The moving disc of a permanent-magnet holding brake is yours. It turns with the shaft. Without current it is pulled flat onto two ring-shaped pole faces, one from 15 to 18.4 mm radius and one from 30.2 to 32 mm. About 0.6 mWb crosses it from one to the other, and friction holds 4.4 Nm.

When released, it moves 0.2 mm back onto a hub stop 36 mm across. The hub's 28 mm pilot passes through its middle. A flat ring spring lies behind it. Three 3 mm rivets on a 46 mm circle join disc and spring. Midway between them, three more join the spring to the hub, and their heads, 5.3 mm across and 1.8 high, stand toward the disc. Keep the inertia low. Needed: 20,000 a year.

Flux sets the thickness. At the inner pole's edge the disc has 2π x 18.4 x 3.5 = 405 mm² of iron, which gives 1.5 T with 0.6 mWb. On the rivet circle the holes cut the section to about the same area. Thinner iron would start to choke the flux, and thicker iron would only add inertia.

So it is a 3.5 mm disc of soft DC01 steel, 64 mm across to cover the outer pole and no more. The 28.2 mm bore clears the hub's pilot by 0.1 mm a side.

Three 3.1 mm holes take its own rivets. The three between them are 6.5 mm windows, so that the hub's rivet heads have room, most of all when the disc opens.

It is blanked, and the rivet holes are drilled. Both faces are then ground: the front for full contact with the poles, the back because thickness enters directly into the 0.2 mm gap.

The model, in FreeCAD:

```python
"""Armature."""

import FreeCAD as App
import Part
from FreeCAD import Vector

BRAKE_D = 64
ARMATURE_T = 3.5
RIVET_PCD = 46
RIVET_HOLE = 3.1
RIVET_WINDOW = 6.5
HUB_PILOT_D = 28


def ring(bore, outside, length):
    return Part.makeCylinder(outside / 2, length).cut(Part.makeCylinder(bore / 2, length))


def polar_holes(diameter, start_angle=0):
    hole = Part.makeCylinder(diameter / 2, ARMATURE_T + 2, Vector(RIVET_PCD / 2, 0, -1))
    return [hole.rotated(Vector(0, 0, 0), Vector(0, 0, 1), start_angle + i * 120) for i in range(3)]


ARMATURE_BORE = HUB_PILOT_D + 0.2

armature = ring(ARMATURE_BORE, BRAKE_D, ARMATURE_T)
armature = armature.cut(polar_holes(RIVET_HOLE))
armature = armature.cut(polar_holes(RIVET_WINDOW, 60))

result = armature
Part.show(result)
```
